Under a robot vacuum, a frame holds the brush roller in and leads the dirt to the bin. The owner pulls it off by hand to clear hair.

Datum: roller axis and robot's middle; heights from the floor; mm.
- Roller: radius 20, height 18.5, bristles from 65 right to 75 left; its core, 11 across, runs on to 76 right.
- Recess: 80.1 right to 93.3 left, 24.3 ahead to 24.7 behind. Hood above it at 14.5; robot's belly at 11.
- Catches: hood walls with tops at 26, inner faces 91 left and 78.3 right, free from 8.4 to 20.7 ahead and behind.
- Keep up a bearing block: underside 14.4, from 82.3 to 90.7 left.
- Bin inlet: lower edge at 24, throat 55 to each side at its foot (height 14.5), its sides leaning in 4 degrees, 24.4 behind.
- Carry a glued rubber lip, 149 x 15 x 1, leaning back 30 degrees, lower edge on the floor.
- Stay 5 clear of the floor. Yearly: 150,000.

Hands-only removal calls for snaps, so I mould the frame in PC-ABS with four hooks, two at each end. Each is 7 wide and has to bend about 0.7 mm over some 12.5 mm: the strain is 1.5 x 1.4 x 0.7 / 12.5² = 1 %, fit for repeated use only with rounded roots. The plain sum leaves out a sharp corner at the root, which can double the strain there, and PC-ABS then soon cracks. So both bending faces of each hook run into the plate in a radius of 0.4 mm, which still clears the hood's wall by 0.1 mm. The barbs slope at 45 degrees, so a firm pull frees them, at an estimated 30 N still to be tested. Slides in the mould form them.

The mouth is 150 x 40 mm at the belly. Round it a skirt reaches down to 7 mm, to draw the air in near the floor and still keep the clearance. The rear wall leans back 30 degrees and gives the lip its glue face. Above it a steep face climbs to 23 mm, which leaves a step of only 1 mm up to the bin's inlet.

The plate's top lies 0.1 mm under the bearing block and holds it. A shallow trough at the other end clears the roller's core.

The model, in build123d:

```python
"""Roller guard. x runs to the robot's left from its middle, y to the rear, z up from the floor; the roller's axis lies at y = 31."""

import math
from build123d import *

SIDES = (1, -1)  # left, right
DRAFT, SHUT_OFF = 0.6, 4  # degrees; the second where the halves of a mould meet along its pull
BELLY = 11
FLOOR = 14.5
ROLLER_AT = (31, 18.5)
CORE_D = 11
GUARD_X, GUARD_Y, MOUTH_X, MOUTH_Y = (-79.8, 93), (7, 55.4), (-70, 80), (11, 51)
SKIRT_Z, SKIRT_T = 7, 2.2  # the mouth's rim, under the belly
THROAT = 55
THROAT_Z = (23, 39)
PORCH_TOP = 26
LATCH_Y = (16.5, 46)


def disc(d, x=0, y=0):
    return Face(Wire.make_circle(d / 2, Plane(origin=(x, y, 0))))


def chain(points):
    """Edges through (x, y) corners; (x, y, r) rounds a corner, and [x, y] is the middle of an arc."""
    run = []
    for k, p in enumerate(points):
        if len(p) == 3 and p[2]:
            here = Vector(*p[:2])
            a, b = ((Vector(*points[(k + way) % len(points)][:2]) - here).normalized() for way in (-1, 1))
            half = math.radians(a.get_angle(b)) / 2
            cut, middle = p[2] / math.tan(half), (a + b).normalized() * (p[2] / math.sin(half) - p[2])
            run += [(here + a * cut, False), (here + middle, True), (here + b * cut, False)]
        else:
            run.append((Vector(*p[:2]), isinstance(p, list)))
    edges = []
    for k, (p, is_middle) in enumerate(run):
        q, arc = run[(k + 1) % len(run)]
        if arc:
            edges.append(Edge.make_three_point_arc(p, q, run[(k + 2) % len(run)][0]))
        elif not is_middle and (q - p).length > 1e-6:
            edges.append(Edge.make_line(p, q))
    return edges


def outline(*points):
    return Face(Wire(chain(points)))


def rect(x0, x1, y0, y1, r=0):
    return outline((x0, y0, r), (x1, y0, r), (x1, y1, r), (x0, y1, r))


def centred(w, h, x=0, y=0, r=0):
    return rect(x - w / 2, x + w / 2, y - h / 2, y + h / 2, r)


def faces_of(sketch):
    return [face for item in (sketch if isinstance(sketch, list) else [sketch]) for face in item.faces()]


def prisms(sketch, z0, z1, draft=DRAFT, on=Plane.XY):
    """The sketch, true at z0, drawn to z1 and narrowing by the draft."""
    out = []
    for face in faces_of(sketch):
        way = Vector(0, 0, z1 - z0)
        solid = Solid.extrude(face.translate((0, 0, z0)), way)
        if draft:
            walls = [f for f in solid.faces() if abs(f.normal_at().Z) < 0.5]
            solid = solid.draft(walls, Plane(origin=(0, 0, z0), z_dir=way), draft)
        out.append(solid.moved(on.location))
    return out


def pad(sketch, z0, z1, draft=DRAFT, on=Plane.XY):
    add(prisms(sketch, z0, z1, draft, on))


def pocket(sketch, z0, z1, draft=DRAFT, on=Plane.XY):
    add(prisms(sketch, z0, z1, draft, on), mode=Mode.SUBTRACT)


def keep(sketch, z0, z1, draft=0, on=Plane.XY):
    add(prisms(sketch, z0, z1, draft, on), mode=Mode.INTERSECT)


def lofted(sections, ruled=True):
    """A solid through (z, sketch) sections."""
    return Solid.make_loft([face.outer_wire().translate((0, 0, z)) for z, face in sections], ruled)


ALONG_X = Plane.YZ  # sketch in y and z, heights in x
ALONG_Y = Plane.XZ  # sketch in x and z, heights in -y
PORCH_X = (GUARD_X[0] - 0.5, GUARD_X[1])
GUARD_TOP = FLOOR - 0.2
BARB = (0.75, 0.73)  # depth, and height of its tip over the catch
HOOK_ROOT = 0.4  # radius in which a hook's bending faces run into the plate; a sharp corner would crack


def hook(root, top, face, way, y, width):
    """A snap hook that rises from root. Its barb lies just over top and points along way; the barb's back slopes at 45 degrees, so that a firm pull frees it."""
    depth, tip = BARB
    foot = root - 0.02  # the radii end just under the plate's top, and are cut off level with it
    corners = (
        (-2.2, root - 1), (0.7, root - 1), (0.7, foot), (0, foot, HOOK_ROOT), (-0.13, top - 0.15), (depth, top + tip), (depth - 0.02, top + tip + 0.4),
        (-0.4, top + 3.6), (-1.3, top + 3.6), (-1.5, foot, HOOK_ROOT), (-2.2, foot),
    )
    profile = outline(*((face + way * out, z, *r) for out, z, *r in corners))
    return prisms(profile, -y - width, -y + width, 0, ALONG_Y)[0] & prisms(centred(12, width, face, y), root, top + 4)[0]


GUARD_HOOKS = [(PORCH_X[s > 0] - s * 2.15, s, y) for s in SIDES for y in LATCH_Y]
RAMP_LEAN = 30


def ramp_y(z):
    return MOUTH_Y[1] + (z - BELLY) * math.tan(math.radians(RAMP_LEAN))


def mouth_plan(z, wall=0):
    spread = (z - SKIRT_Z) * math.tan(math.radians(1)) + wall
    return z, rect(MOUTH_X[0] - spread, MOUTH_X[1] + spread, MOUTH_Y[0] - spread, ramp_y(z) + wall)


(y, z), rear = ROLLER_AT, GUARD_Y[1]
with BuildPart() as ramp:
    pad(rect(-THROAT + 0.3, THROAT - 0.3, MOUTH_Y[1] - 1, rear - 0.35), GUARD_TOP, THROAT_Z[0])
    keep(rect(-THROAT + 0.3, THROAT - 0.3, 0, 2 * rear), GUARD_TOP, THROAT_Z[0], SHUT_OFF)  # its ends lean as the throat's do
    keep(outline((ramp_y(GUARD_TOP), GUARD_TOP), (rear, GUARD_TOP), (rear, THROAT_Z[0]), (rear - 1.6, THROAT_Z[0])), -THROAT, THROAT, on=ALONG_X)
with BuildPart() as guard:
    pad(rect(*GUARD_X, *GUARD_Y, 1.5), GUARD_TOP, BELLY, 3)
    add(lofted([mouth_plan(SKIRT_Z, SKIRT_T - 0.7), mouth_plan(BELLY, SKIRT_T + 0.4)]))
    pad([rect(*xs, GUARD_Y[0] + 0.5, rear - 2) for xs in ((GUARD_X[0] + 0.5, MOUTH_X[0]), (MOUTH_X[1], GUARD_X[1] - 0.5))], BELLY, BELLY - 0.6, 45)  # end bars
    add(lofted([mouth_plan(SKIRT_Z), mouth_plan(GUARD_TOP)]), mode=Mode.SUBTRACT)
    add(ramp.part)
    pocket(disc(CORE_D + 1, y, z), GUARD_X[0] - 1, MOUTH_X[0] + 1, 0, ALONG_X)
    add([hook(GUARD_TOP, PORCH_TOP + 0.05, face, way, hy, 7) for face, way, hy in GUARD_HOOKS])

result = guard.part
```
